A jumping robot may land on its top, where its gas and electrical equipment sits. This part takes that fall first.

- Datum: the plane of its three fixing points, on the robot's axis, z up.
- It is held by three M4 screws at radius 83, 120 degrees apart, with heads 7 mm across that are driven from above.
- The equipment stands on a base 102 mm across. Its highest point, a knob, is at z 58, 44 mm from the axis. The knob sits on a butane cell, whose top at z 53 slopes down to an outer corner at z 49, 62 mm from the axis.
- A gas cartridge 22 mm across lies level at z 18, 32 mm beside the line midway between two fixing points. It reaches 78 mm out along that line, and is pulled out that way.
- Three 3.2 mm air tubes must pass from the equipment to the robot's legs.
- A fall brings 7.2 J, with an estimated peak of 1,070 N on the crown.
- Total height allowed above the datum: 94 mm.
- It should be light. Five a year.

A stiff cover would pass the blow straight on, so this one is a spring: a thin dome on three limbs, with large gaps between them for cartridge and tubes. PA12 bends well before it breaks. Printed in powder, the lattice needs no supports, and tumbling blunts the windows' edges.

The wall is 3.5 mm, and 4.5 mm at the crown, which lands first. A store of butane shouldn't take any of the fall. With the top at 76.5 mm, I estimate that the full 7.2 J would bend the dome by about 10 mm. That height leaves slightly under 10 mm over the knob, and about 7 mm over the butane cell's shoulder: up to 3 mm too little, before the arms under the dome give at all. So the top is at 92.5 mm, of the 94 mm allowed, on longer limbs and the same feet. That leaves 25 mm over the knob and 23 mm over the cell.

Longer limbs bend further. From the flat of the crown to the foot they run 116 mm instead of 99 mm, and for the same energy the bend grows with the power 1.5 of that length: 10 x (116/99)^1.5 = 13 mm. That clears the cell by 10 mm if the arms stay still. They give as well, but share the energy: arms twice as soft as the dome would bring the whole travel to 13 x √3 = 22.5 mm, just short of the cell. I don't know how soft they are, and softer ones would let a full fall reach the cell. A drop test must show it, with cell and cartridge empty.

Triangular windows take out weight and leave straight ribs. The limbs end in feet that turn inward under them, with 4.5 mm holes at radius 83. A long window in each limb lets screw and key in from above, and the wall under its sill stands 1 mm clear of the screw's head.

The part in FreeCAD (millimetres):

```python
"""Shield. A springy lattice dome on three limbs with inward-turned feet."""

import FreeCAD as App
import Part
from FreeCAD import Vector
from math import cos, radians, sin

SHIELD_H, SHIELD_T, SHIELD_FLAT = 92.5, 3.5, 30  # so high that the dome can bend without striking the butane cell
CROWN_EXTRA = 1  # the wall thickens inward toward the crown, which takes a fall
SHOULDER_R, SHOULDER_ANGLE, LIMB_R, LIMB_ANGLE = 44, 45, 116, 85  # height, limb and foot hang together: the limb's arc must end low over the foot
BAY_R, BAY_FROM = 60.5, 36  # the edge between two limbs
LIMB_NECK, LIMB_END = (70, 21), (100, 16)
KNEE_W, KNEE_Z, ANKLE_W, ANKLE_Z = 37, 31, 26, 11
TOE_AT, TOE_W, TOE_FROM = 76.5, 12, 85
SCREW_AT, SCREW_HOLE = 83, 4.5
WINDOWS = (  # corner radius, corners; mirrored about each limb
    (1.2, ((4.8, 2.5), (18, 2.5), (18, 26))),
    (1.6, ((23.5, 2.5), (53, 2.5), (23.5, 34.5))),
    (1.4, ((36.5, 30), (55, 4.5), (56.5, 19))),
    (1.0, ((59.5, 18.5), (61, 5), (80, 12.5))),
)
LONG_WINDOW, SILL_Z = ((62.5, 0), (95, -10.5), (95, 10.5)), 26.5  # it ends on a level sill, whose wall stands clear of the screw's head
EYE_D, EYE_AT = 6.5, (31.5, 41.5)
ORIGIN, AXIS_Y, AXIS_Z = Vector(0, 0, 0), Vector(0, 1, 0), Vector(0, 0, 1)


def shield_section(inset, drop=0):
    """Half section of what lies so far inside the shield's outer face: crown, shoulder, limb and the bend into the foot."""
    out = lambda angle: Vector(sin(radians(angle)), 0, cos(radians(angle)))
    top = SHIELD_H - drop
    shoulder = Vector(SHIELD_FLAT, 0, top - SHOULDER_R)
    limb = shoulder + out(SHOULDER_ANGLE) * (SHOULDER_R - LIMB_R)
    ankle = limb + out(LIMB_ANGLE) * LIMB_R
    bend_r = ankle.z / (1 + cos(radians(LIMB_ANGLE)))
    bend = ankle - out(LIMB_ANGLE) * bend_r

    def arc(centre, radius, start, end):
        points = [centre + out(angle) * radius for angle in (start, (start + end) / 2, end)]
        return Part.Arc(*points).toShape()

    straight = Part.makePolygon([
        Vector(bend.x, 0, inset),
        Vector(0, 0, inset),
        Vector(0, 0, top - inset),
        Vector(SHIELD_FLAT, 0, top - inset),
    ])
    return Part.Face(Part.Wire(straight.Edges + [
        arc(shoulder, SHOULDER_R - inset, 0, SHOULDER_ANGLE),
        arc(limb, LIMB_R - inset, SHOULDER_ANGLE, LIMB_ANGLE),
        arc(bend, bend_r - inset, LIMB_ANGLE, 180),
    ]))


def prism(points, direction):
    """Straight prism on a polygon."""
    return Part.Face(Part.makePolygon(points + points[:1])).extrude(direction)


def window_prism(corners, radius, z, height):
    """Upright prism with rounded corners."""
    window = prism([Vector(x, y, z) for x, y in corners], Vector(0, 0, height))
    return window.makeFillet(radius, [e for e in window.Edges if e.BoundBox.ZLength > height / 2])


flip = lambda point: Vector(point.x, -point.y, point.z)
polar = lambda radius, angle: Vector(radius * cos(radians(angle)), radius * sin(radians(angle)), 0)
around = lambda shape: [shape.rotated(ORIGIN, AXIS_Z, angle) for angle in (0, 120, 240)]

# the neck's arc runs on tangentially from the bay
bay_end, neck, end = polar(BAY_R, BAY_FROM), Vector(*LIMB_NECK), Vector(*LIMB_END)
chord = neck - bay_end
neck_r = chord.Length ** 2 / (2 * chord.dot(polar(1, BAY_FROM)))
neck_centre = polar(BAY_R + neck_r, BAY_FROM)
neck_mid = neck_centre + (bay_end + chord * 0.5 - neck_centre).normalize() * neck_r
limb = Part.Wire([
    Part.Arc(flip(bay_end), flip(neck_mid), flip(neck)).toShape(),
    Part.LineSegment(flip(neck), flip(end)).toShape(),
    Part.LineSegment(flip(end), end).toShape(),
    Part.LineSegment(end, neck).toShape(),
    Part.Arc(neck, neck_mid, bay_end).toShape(),
    Part.Arc(bay_end, polar(BAY_R, 60), polar(BAY_R, 120 - BAY_FROM)).toShape(),
])
outline = Part.Wire([edge for wire in around(limb) for edge in wire.Edges])
plan = Part.Face(outline).translated(Vector(0, 0, -1)).extrude(Vector(0, 0, SHIELD_H + 2))

windows = [window_prism(corners, radius, -2, SHIELD_H + 4) for radius, corners in WINDOWS]
windows.append(Part.makeCylinder(EYE_D / 2, SHIELD_H + 4, Vector(*EYE_AT, -2)))
windows += [window.mirror(ORIGIN, AXIS_Y) for window in windows]
plan = plan.cut([copy for window in windows for copy in around(window)])

long_window = window_prism(LONG_WINDOW, 1.3, SILL_Z, SHIELD_H)
long_window = long_window.makeFillet(1.2, [e for e in long_window.Edges if e.BoundBox.ZMax < SILL_Z + 0.1])

side = [(ANKLE_W / 2, 0), (KNEE_W, 0), (KNEE_W, KNEE_Z + 4), (KNEE_W / 2 + 1.2, KNEE_Z + 4), (ANKLE_W / 2, ANKLE_Z)]
side_trim = prism([Vector(TOE_AT - 10, y, z) for y, z in side], Vector(LIMB_END[0] - TOE_AT + 10, 0, 0))
toe = [(0, KNEE_W), (TOE_FROM, KNEE_W), (TOE_FROM, ANKLE_W / 2), (TOE_AT, TOE_W / 2)]
toe_trim = prism(
    [Vector(x, -y, 0) for x, y in toe] + [Vector(x, y, 0) for x, y in toe[::-1]],
    Vector(0, 0, SHIELD_T + 1),
)
screw_hole = Part.makeCylinder(SCREW_HOLE / 2, SHIELD_T, Vector(SCREW_AT, 0, 0))

shield = shield_section(0).revolve(ORIGIN, AXIS_Z, 360)
shield = shield.cut(shield_section(SHIELD_T, CROWN_EXTRA).revolve(ORIGIN, AXIS_Z, 360))
shield = shield.cut(Part.makeCylinder(TOE_AT - 5, SHIELD_T))
shield = shield.common(plan)
for tool in (long_window, side_trim, side_trim.mirror(ORIGIN, AXIS_Y), toe_trim, screw_hole):
    shield = shield.cut(around(tool))

result = shield
Part.show(result)
```
